- Guides discs, 6 mm diameter and 3 mm high, along the outer edge of a vibrating bowl's outlet ledge, so that none falls off.
- Datum: the centre of the ledge's outer edge; angles count from the right, seen from above.
- The ledge is 1.5 mm thick, with an outer radius of 91 mm; take its underside as height zero.
- At 90° the band must carry on smoothly from the bowl's wall, whose rim is at 29.5 mm.
- At the other end, a chute with its own side walls begins 19 mm right of the centre, at the front.
- It shakes with the bowl at about 100 Hz, and discs rub along its inside.
- Needed: 20 a year.

Discs lean outward on this stretch, so the guiding face must be smooth and free of steps. A single strip of 1.5 mm stainless sheet, rolled to 91 mm inside radius, butts against the ledge's edge and is welded to it from outside.

It runs from 90° to -78°. At that end its inside lies 91 x cos 78° = 19 mm right of the centre, exactly where the chute takes over.

The strip starts 29.5 mm high, level with the bowl's rim. From the right-hand side forward, its top slopes down at 11°, to about 12 mm at the chute. That still leaves over 10 mm above the ledge, more than a disc standing on edge.

The sloping outline is cut flat by laser before rolling, so the part needs no trimming afterwards. 304 matches the ledge for welding.

The model, in CadQuery:

```python
"""Bowl band."""

from math import radians, tan
import cadquery as cq

SHEET = 1.5
PART_H = 3
WORK_Z = 868
FEED_Z = WORK_Z - PART_H
CHUTE_DROP = 0.5
BOWL_Z = 801.5
BOWL_R = 85
BOWL_H = 92
BAND_SHIFT = 6
BAND_END = -78
BAND_SLOPE = 11
LEDGE_Z = FEED_Z + CHUTE_DROP - SHEET - BOWL_Z

r, high = BOWL_R + BAND_SHIFT, BOWL_H - LEDGE_Z

band = (
    cq.Workplane("XZ")
    .moveTo(r, 0)
    .lineTo(r + SHEET, 0)
    .lineTo(r + SHEET, high)
    .lineTo(r, high)
    .close()
    .revolve(90 - BAND_END, (0, 0, 0), (0, 1, 0))
    .rotate((0, 0, 0), (0, 0, 1), BAND_END)
)

slope = (
    cq.Workplane("YZ")
    .polyline([(0, high), (-r - 5, high), (-r - 5, high - (r + 5) * tan(radians(BAND_SLOPE)))])
    .close()
    .extrude(r + 5)
)

result = band.cut(slope)
```
